Turning the spindle of an air pressure regulator must compress its main spring. This part runs on the spindle's thread and pushes the spring down, without turning itself.

Measure down from the underside of the spindle's collar. The thread is M8 left-hand, pitch 1.25 mm, and is not fully formed over the first 1.9 mm. A 12 mm washer ends the travel at 27.5 mm. Travel must be 17.5 mm, starting in contact with the collar. At that start the spring's top coil lies at 5 mm. The spring is 25 mm outside, 16 mm inside, and pushes back with 1,208 N at full travel.

The housing round it has a 30 mm bore with four upright ribs, 90° apart. They are at most 3 mm wide, and their inner faces are at least 13 mm from the axis. The thread turns the part with up to 1 Nm. 20,000 a year.

The stops leave 27.5 − 17.5 = 10 mm for the nut's height, and the spring's position fixes 5 mm of that for the disc it pushes on. The other 5 mm is a 15.5 mm spigot, which centres the spring from inside and lengthens the thread.

The disc is 29.4 mm across, 0.3 mm clear of the bore. Four slots, 3.2 mm wide, slide on the ribs. At 1 Nm each rib takes about 1,000 / (4 × 13.8) = 18 N. The spring's force bends the disc little: 1,208 × 2.5 / 48.7 = 62 N·mm per mm, or 15 MPa at the spigot.

The top is countersunk to 12 mm. Without that, the unfinished thread under the collar would jam the nut before its upper stop. Full thread remains over 8 mm.

Disc, slots and spigot are two levels along one axis, so I press and sinter the nut in steel. The left-hand thread is tapped afterwards.

CAD program (FreeCAD, mm):

```python
"""Spring nut."""

import FreeCAD as App
import Part
from FreeCAD import Vector

PLAY = 0.2  # slot over rib: 0.1 a side in width, 0.2 at the slot's floor
SPRING_SPIGOT = 15.5
NUT_RIBS = 4
NUT_RIB_W = 3
NUT_RIB_R = 13
SPINDLE_D = 8
NUT_D = 29.4
NUT_T = 5
NUT_H = 10
NUT_SINK = 12


def nut_blank(bore):
    flange = Part.makeCylinder(NUT_D / 2, NUT_T, Vector(0, 0, -NUT_T))
    width = NUT_RIB_W + PLAY
    slot = Part.makeBox(4, width, NUT_T, Vector(NUT_RIB_R - PLAY, -width / 2, -NUT_T))
    slots = [slot.rotated(Vector(0, 0, 0), Vector(0, 0, 1), i * 360 / NUT_RIBS) for i in range(NUT_RIBS)]
    spigot = Part.makeCylinder(SPRING_SPIGOT / 2, NUT_H - NUT_T, Vector(0, 0, -NUT_H))
    hole = Part.makeCylinder(bore / 2, NUT_H + 2, Vector(0, 0, -NUT_H - 1))
    return flange.cut(slots).fuse(spigot).removeSplitter().cut(hole)


nut = nut_blank(SPINDLE_D)
sink = Part.makeCone(0, NUT_SINK / 2, NUT_SINK / 2, Vector(0, 0, -NUT_SINK / 2))
nut = nut.cut(sink)  # clears the spindle's run-out

result = nut.removeSplitter()
Part.show(result)
```
